This plate closes one end of a rail cart's welded frame, under the deck; 200 are needed a year, for dusty halls. Measured from the deck's underside and the cart's centre line, it must cover two box-beam ends that reach from 615 to 865 mm on each side and 237 mm down, meet three ribs 160 mm deep at 0 and 320 mm each side, and end at side skirts whose inner faces are 1,078 mm out and which are 120 mm deep. It carries an alarm lamp 75 mm across, on an M22 neck 26 mm long, 115 mm to one side and 72 mm down; at one end of the cart a tow lug, 100 mm high and centred 98 mm down in line with the middle rib, pulls with about 6 kN, and the rail lies 548 mm down.

The plate mostly covers and ties, and the tow pull goes straight into the middle rib, so 12 mm S235 is enough. A flat outline with curves is laser work; no tool is needed at 200 a year.

The depth follows what lies behind. Over the box beams it is 263 mm, which leaves 26 mm below them for a weld. In the middle only the ribs and the tow lug need covering, so the edge rises to 183 mm, flat over 850 mm. Two equal arcs of 115 mm radius on each side bring it down again by 599 mm from the centre, just before the beams begin, without a sharp corner. Outside the beams it slopes up from 895 mm out to a 130 mm tip, 10 mm deeper than the skirts.

The lamp's hole is 22.5 mm, the standard size for an M22 neck. The long edges are broken by 0.3 mm, as hands reach them.

The part in build123d (millimetres):

```python
"""End plate."""

import math
from build123d import *

DECK_W, DECK_T = 2200, 12
DECK_LIP = 10  # the deck stands proud of end plates and skirts
DECK_HEIGHT = 560  # above the rail
TREAD_D = 350
FLANGE_D = 390
AXLE_Z = FLANGE_D / 2
RAIL_Z = AXLE_Z - TREAD_D / 2
DECK_Z = RAIL_Z + DECK_HEIGHT
UNDER = DECK_Z - DECK_T
EDGE_BREAK = 0.3  # on the cut edges of plates and castings that a hand meets, before welding and paint; small plates are tumbled
END_T, END_DEPTH, END_TIP, END_FOOT_X = 12, 263, 130, 895
ARCH_DEPTH, ARCH_FLAT, ARCH_R = 183, 850, 115
SKIRT_T = 12
SKIRT_X = DECK_W / 2 - DECK_LIP - SKIRT_T  # inner face
ALARM_X = 115
ALARM_Z = DECK_Z - 84
PANEL_HOLE = 22.5
Z = Vector(0, 0, 1)

rise = END_DEPTH - ARCH_DEPTH
run = math.sqrt(4 * ARCH_R * rise - rise ** 2)  # two equal arcs make the S-curve
crown, turn, foot = [(ARCH_FLAT / 2 + f * run, -ARCH_DEPTH - f * rise) for f in (0, 0.5, 1)]
with BuildPart() as plate:
    with BuildSketch():
        with BuildLine():
            Polyline(crown, (0, -ARCH_DEPTH), (0, 0), (SKIRT_X, 0), (SKIRT_X, -END_TIP), (END_FOOT_X, -END_DEPTH), foot)
            TangentArc(foot, turn, tangent=(-1, 0))
            TangentArc(crown, turn, tangent=(1, 0))
        make_face()
        mirror(about=Plane.YZ)
        with Locations((ALARM_X, ALARM_Z - UNDER)):
            Circle(PANEL_HOLE / 2, mode=Mode.SUBTRACT)
    extrude(amount=END_T, dir=Z)
    chamfer(plate.edges().filter_by(Plane.XY), EDGE_BREAK)

result = plate.part
```
